- Sits between a motor and its propeller on a small aircraft, and centres the spinner.
- Datum: the motor's seat, a 20 mm face with an 8 mm shaft through it.
- The propeller's hub, 24 mm across, bears on the other side, 4 mm ahead of the seat. An M8 nut clamps the stack.
- The spinner's rim is 52 mm outside and 49.4 mm inside; the inner diameter is 3 mm deep. It seats 1.5 mm ahead of the datum.
- The fixed cowl begins 2 mm behind the datum.
- Turns at 8,000 rpm and passes up to 1.5 N m by friction.
- 150 a year, outdoors.

At 8,000 rpm the spinner must run true, so the diameter that centres it has to be concentric with the shaft hole. Turning both in one chucking does that. 6061-T6 bar is light and hard enough under the nut.

The bore is 8.1 mm, a 0.1 mm slip on the shaft. The spigot is 49.34 mm, which leaves 0.06 mm in the spinner. It stands 2.5 mm high in a 3 mm recess, so the spinner seats on the rim and not on the spigot's face. A 0.5 mm chamfer leads it in.

The rim is 52 mm across and 1.5 mm thick, flush with the spinner. Both clamped faces are flat and plain. On the 20 mm seat, 1.5 N m needs about 1.4 kN of clamp force at a friction of 0.15, which an M8 nut gives easily.

The part in OpenSCAD (millimetres):

```openscad
// Backplate.

$fn = 96;

SLIP = 0.1;
SHAFT_D = 8;
SPINNER = [[26, 0], [19.8, 29], [3.2, 57.5]];  // radius and height of its ogive
SPINNER_ROOM = [[24.7, 3], [18.4, 29], [9, 46]];
BACKPLATE_T = 4;
SPIGOT_T = 2.5;

LEAD = 0.5;

rim = SPINNER[0][0];
spigot = SPINNER_ROOM[0][0] - 0.03;
bore = (SHAFT_D + SLIP) / 2;
step = BACKPLATE_T - SPIGOT_T;

rotate_extrude()
    polygon([
        [bore, 0],
        [rim, 0],
        [rim, step],
        [spigot, step],
        [spigot, BACKPLATE_T - LEAD],
        [spigot - LEAD, BACKPLATE_T],
        [bore, BACKPLATE_T]
    ]);
```
